Design the front frame of an 18.5 inch touch screen on a public robot. Datum: the middle of the frame's front, x right, y up.

The display's glass is 456 × 271 × 3, its case behind it 432 × 250 with corners of 6 mm radius, and the back of the case lies 21 mm behind the glass front; all are centred at y = -12. A 2 mm steel plate lies on the case's back and carries everything. A back cover, 451 × 289 and 2.6 thick, closes the rear. Plate and cover are held by six 2.9 × 13 mm tapping screws into your frame, at x ±221 and y -115, -10 and 95.

Above the glass, at y = 137, go a camera with a 13.8 mm lens at x = 119, on a 36 × 26 board, and three microphones at x -22, 0 and 22, on a 58 × 26 board. The middle of both boards is at y = 131.

People lean on the top edge with up to 150 N. 100 a year, white.

A flat frame with steps from both sides suits routing from ABS plate: no tool cost at 100 a year, and it paints well. Two set-ups do it. The smallest inner corner has a 3.5 mm radius, so a 6 mm cutter clears every pocket.

The frame is 463 × 301 × 25. From the front, a 3 mm deep seat takes the glass flush, with 1.1 mm of play round it, over a ledge 11 to 13 mm wide. The rim beside the glass is thin, about 2 mm, but behind the seat the side bars are 15 mm wide.

Those bars take the six pilot holes, 11 mm deep from the back; even if a lean on a corner puts all 150 N on one screw, it presses on 2.9 × 8 mm of ABS with only about 6 MPa. A 4 mm rebate at the rear takes the plate and most of the cover's edge.

The top band is 26 mm high. Two pockets from behind leave 6 mm of front over camera and microphones, with a 14 mm hole for the lens and 4 mm holes for sound.

CAD program (build123d, mm):

```python
"""Screen bezel."""

from build123d import *

CUT = Mode.SUBTRACT
PILOT = {2.2: 1.7, 2.9: 2.3}
BEZEL, BEZEL_CORNER, GLASS, GLASS_Y, MODULE = (463, 301, 25), 6, (456, 271, 3), -12, (432, 250, 21)
REBATE = (452, 290, 8)
SCREEN_SCREWS = [(x, y) for x in (-221, 221) for y in (-115, -10, 95)]
TOP_ROW_Y, CAMERA_X, CAMERA_D, MIC_PITCH, MIC_D = 137, 119, 14, 22, 4
CAMERA_POCKET, MIC_POCKET, POCKET_FLOOR, BEZEL_PILOT, SMALL_CORNER, BEZEL_EDGE = 44, 66, 6, 11, 3.5, 1
MODULE_OPENING = (MODULE[0] + 1, MODULE[1] + 1, 5.5)
GLASS_SEAT = (GLASS[0] + 2.2, GLASS[1] + 2.2, SMALL_CORNER)


def holes(points, d, depth=None, on=Plane.XY):
    """Plain holes; through, or so deep to both sides of the plane."""
    with Locations(on):
        with Locations(*points):
            Hole(d / 2, depth)


TOP_POCKETS = [(CAMERA_X, CAMERA_POCKET), (0, MIC_POCKET)]
POCKET_Y, POCKET_H = 124.5, 40
MICS = [(k * MIC_PITCH, TOP_ROW_Y) for k in (-1, 0, 1)]

with BuildPart() as bezel:
    with BuildSketch():
        RectangleRounded(*BEZEL[:2], BEZEL_CORNER)
        with Locations((0, GLASS_Y)):
            RectangleRounded(*MODULE_OPENING, mode=CUT)
    extrude(amount=-BEZEL[2])
    chamfer(bezel.faces().sort_by(Axis.Z)[-1].outer_wire().edges(), BEZEL_EDGE)
    with BuildSketch():
        with Locations((0, GLASS_Y)):
            RectangleRounded(*GLASS_SEAT)
    extrude(amount=-GLASS[2], mode=CUT)
    with BuildSketch(Plane.XY.offset(-MODULE[2])):
        RectangleRounded(*REBATE)
    extrude(amount=-BEZEL[2], mode=CUT)
    with BuildSketch(Plane.XY.offset(-POCKET_FLOOR)):
        for x, width in TOP_POCKETS:
            with Locations((x, POCKET_Y)):
                RectangleRounded(width, POCKET_H, SMALL_CORNER)
    extrude(amount=-BEZEL[2], mode=CUT)
    holes([(CAMERA_X, TOP_ROW_Y)], CAMERA_D)
    holes(MICS, MIC_D)
    holes(SCREEN_SCREWS, PILOT[2.9], BEZEL_PILOT, Plane.XY.offset(-MODULE[2]))

result = bezel.part
```
